The last gear of a juicer's drive turns 5.2 times slower than its 11-tooth nylon pinion (module 1.25, shift +0.35, 42.5 mm away) and passes on 2.5 Nm, or 5 Nm when stalled. With heights from the top of the lower bush's flange (16 mm across, 2 mm thick), the pinion's teeth run from −4 to +4 mm, with a 57 mm wheel below them on the same axle. A 16 mm collar on the spindle reaches from 3 to 11 mm, crossed at 7 mm by a 3 × 28 mm pin, and a spring pushes the gear up with 14 to 19 N through a 24 × 17 × 1 mm washer whose top lies at 2.5 mm. Gear, collar and washer sink 3 mm together when a fruit is pressed, and the case roof is at 11 mm; 100,000 a year.

Sliding along a nylon pinion while turning asks for an unlike, slippery plastic: moulded acetal. The ratio and centres give 57 teeth, with a shift of −0.35 to match the pinion. The 8 mm face starts level with the bush's flange, so 4 mm mesh at rest and 7 mm when sunk. Stalled, 5 Nm at 35.6 mm is 140 N, about 45 MPa in these teeth.

The hub's 15.9 mm bore is pressed on the collar, but the pin does the driving. It lies in a cradle on the 3 mm web, where 2.5 Nm puts about 114 N on each end, some 6 MPa.

A rim below the web, 24.4 mm inside, centres the washer. When the gear sinks, it passes round the bush's flange, so its underside is relieved to 17 mm and stays 0.5 mm clear.

CAD program (CadQuery, mm):

```python
"""Output gear."""

from math import acos, cos, pi, radians, sin, tan
import cadquery as cq

PLAY = 0.2
DRAFT = 1
GEAR_Z, GEAR_W, HUB_H, WEB_H, WEB, RELIEF = 120, 8, 10, 5.5, 3, 0.5
PIN_D, PIN_L = 3, 28
THRUST_D, THRUST_H = 16, 8  # a DIN 705 collar, which the drive pin fixes to the shaft
FLANGE_D = 16
BUSH_FIT = 0.1
WASHER_D = 24
PIN_Z = GEAR_Z + WEB_H + PIN_D / 2
GEAR_T = 57
SLOW_MODULE = 1.25
SHIFT = 0.35
BACKLASH = 0.18


def slope(angle):
    return tan(radians(angle))


def turned(*corners):
    """A solid about Z from its (radius, height) corners."""
    return cq.Workplane("XZ").polyline(corners).close().revolve(360, (0, 0, 0), (0, 1, 0))


def post(d, root, tip, draft=DRAFT):
    """A boss or a cored hole along Z, d across at its tip and wider toward its root."""
    return turned((0, root), (d / 2 + abs(tip - root) * slope(draft), root), (d / 2, tip), (0, tip))


def seat(d, mouth, floor, lead=0.8):
    """A plain bore along Z for a part that is pressed in, with a lead-in at its mouth."""
    start = mouth + (lead if floor > mouth else -lead)
    return turned((0, mouth), (d / 2 + 0.4, mouth), (d / 2, start), (d / 2, floor), (0, floor))


def teeth(count, module, shift):
    """A spur gear's outline, 20 degrees, with a tooth on +X."""
    pitch = count * module / 2
    base, tip, root = pitch * cos(radians(20)), pitch + (1 + shift) * module, pitch + (shift - 1.3) * module
    start = max(base, root + 0.25 * module)
    middle = (start + tip) / 2

    def involute(r):
        return tan(acos(base / r)) - acos(base / r)

    def polar(r, angle):
        return (r * cos(angle), r * sin(angle))

    def flank(r, side, k):
        angle = (pi / 2 + 2 * shift * slope(20) - BACKLASH / 2) / count + involute(pitch) - involute(r)
        return polar(r, side * angle + 2 * pi * k / count)

    outline = cq.Workplane("XY").moveTo(*flank(start, -1, 0))
    for k in range(count):
        outline = (
            outline.threePointArc(flank(middle, -1, k), flank(tip, -1, k))
            .lineTo(*flank(tip, 1, k))
            .threePointArc(flank(middle, 1, k), flank(start, 1, k))
            .threePointArc(polar(root, pi * (2 * k + 1) / count), flank(start, -1, k + 1))
        )
    return outline.close()


gear = teeth(GEAR_T, SLOW_MODULE, -SHIFT).extrude(GEAR_W)
for face, web in ((0, WEB_H - WEB), (GEAR_W, WEB_H)):
    gear = gear.cut(post(GEAR_T * SLOW_MODULE - 10, face, web))
gear = gear.union(
    post(WASHER_D + 4, WEB_H, 0.5).cut(post(WASHER_D + 0.4, 0, WEB_H - WEB))
)  # rim that centres the washer
gear = gear.union(post(THRUST_D + 5, WEB_H, HUB_H))

# cradle for the drive pin
cradle = (
    cq.Workplane("XY", origin=(0, 0, WEB_H))
    .placeSketch(cq.Sketch().rect(PIN_L + 6, 8.5).vertices().fillet(2))
    .extrude(PIN_D, taper=DRAFT)
)
pin_slot = (
    cq.Workplane("XY", origin=(0, 0, HUB_H))
    .rect(PIN_L + 0.6, PIN_D + PLAY)
    .extrude(WEB_H - HUB_H, taper=DRAFT)
)
gear = gear.union(cradle).cut(pin_slot)

gear = gear.cut(seat(THRUST_D - BUSH_FIT, HUB_H, 0))
gear = gear.cut(
    post(FLANGE_D + 2 * RELIEF, 0, PIN_Z - THRUST_H / 2 - GEAR_Z + RELIEF)
)  # clears the lower bush's flange

result = gear
```
